Job: join a towed vehicle's bridle to its tow link so that the pull, up to 1,200 N, never pries a pin. The joint must swing 30° to each side on the bridle and let the link swing at least 46° up and down. It must not swivel, because an electric cable runs alongside.

Call the bridle's pin the origin, with x toward the cable.

- **Bridle eye:** 8 mm thick, 11 mm radius, 8 mm hole, its pin upright.
- **Tow link:** a fork with an 8.4 mm slot, 13 mm deep from its pin to the slot's root. Its pin is 8 mm and lies across. The corners of the link's end lie 12.1 mm from that pin.
- **Bridle pin:** an 8 mm shouldered pin that clamps up over a width of 16 mm and has a 13 mm hexagon head.

It works in sea water and is handled on deck. Make it short. Five a year.

A fork at one end and a tongue at the other, turned by 90°, give the two crossed pins. The part is turned from 316 bar to 20 mm diameter, then both ends are milled and the holes reamed to 8 mm.

The fork's slot is 8.4 mm for the 8 mm eye. It runs 13 mm past the pin, which clears the eye's 11 mm radius by 2 mm. Flats 16 mm apart seat the pin's head and washer.

The tongue is 8 mm thick. Its shoulder starts 13 mm before the link's pin, because the corners of the link's end sweep 12.1 mm. With 4 mm of solid bar between slot and shoulder, the pins come to 13 + 4 + 13 = 30 mm apart.

The tongue's end is coned, so its corners stay within 11.7 mm of the pin and clear the link's slot.

The weakest section is the fork's two cheeks beside the hole, 58 mm² together: 1,200 / 58 = 21 MPa.

CAD program (FreeCAD, mm):

```python
"""Toggle. A fork that swings sideways on the bridle, and an eye on which the tow link swings up and down: no pull on the link pries a pin."""

import FreeCAD as App
import Part
from FreeCAD import Vector

X = Vector(1, 0, 0)
Y = Vector(0, 1, 0)
Z = Vector(0, 0, 1)
SIDES = (-1, 1)
APEX_T = 8
EYE_R = 11
PIN_D = 8
TOGGLE_L = 30
LINK_END = [(-10, 8), (-8, 10), (15, 10), (17, 8)]  # station from a pin, radius
TOGGLE_PROFILE = [*LINK_END[:2], (TOGGLE_L + 6, 10), (TOGGLE_L + 10, 6)]
FORK_FLATS, FORK_FLAT_END, FORK_GAP, FORK_THROAT = 16, 13, APEX_T + 0.4, 13


def bore(shape, at, along, d, depth):
    return shape.cut(Part.makeCylinder(d / 2, depth, at, along))


def lathe(points):
    """A half section (station, radius) to revolve about X."""
    corners = [Vector(x, r, 0) for x, r in points]
    return Part.Face(Part.makePolygon(corners + corners[:1]))


TOGGLE_HOLES = [
    (Vector(0, 0, FORK_FLATS / 2), -Z, PIN_D, FORK_FLATS),
    (Vector(TOGGLE_L, APEX_T / 2, 0), -Y, PIN_D, APEX_T),
]


def cut_fork(shape):
    """The slot for an eye, and the flats for the pin's head and washer."""
    size = 4 * EYE_R
    shape = shape.cut(Part.makeBox(size, size, FORK_GAP, Vector(FORK_THROAT - size, -size / 2, -FORK_GAP / 2)))
    for s in SIDES:
        corner = Vector(FORK_FLAT_END - size, -size / 2, s * FORK_FLATS - FORK_FLATS / 2)
        shape = shape.cut(Part.makeBox(size, size, FORK_FLATS, corner))
    return shape


(x0, _), (x1, _) = TOGGLE_PROFILE[0], TOGGLE_PROFILE[-1]
toggle = lathe([(x0, 0), *TOGGLE_PROFILE, (x1, 0)]).revolve(Vector(0, 0, 0), X, 360)
toggle = cut_fork(toggle)
for s in SIDES:
    corner = Vector(TOGGLE_L - FORK_THROAT, s * APEX_T - APEX_T / 2, -2 * EYE_R)
    toggle = toggle.cut(Part.makeBox(4 * EYE_R, APEX_T, 4 * EYE_R, corner))
for hole in TOGGLE_HOLES:
    toggle = bore(toggle, *hole)

result = toggle
Part.show(result)
```
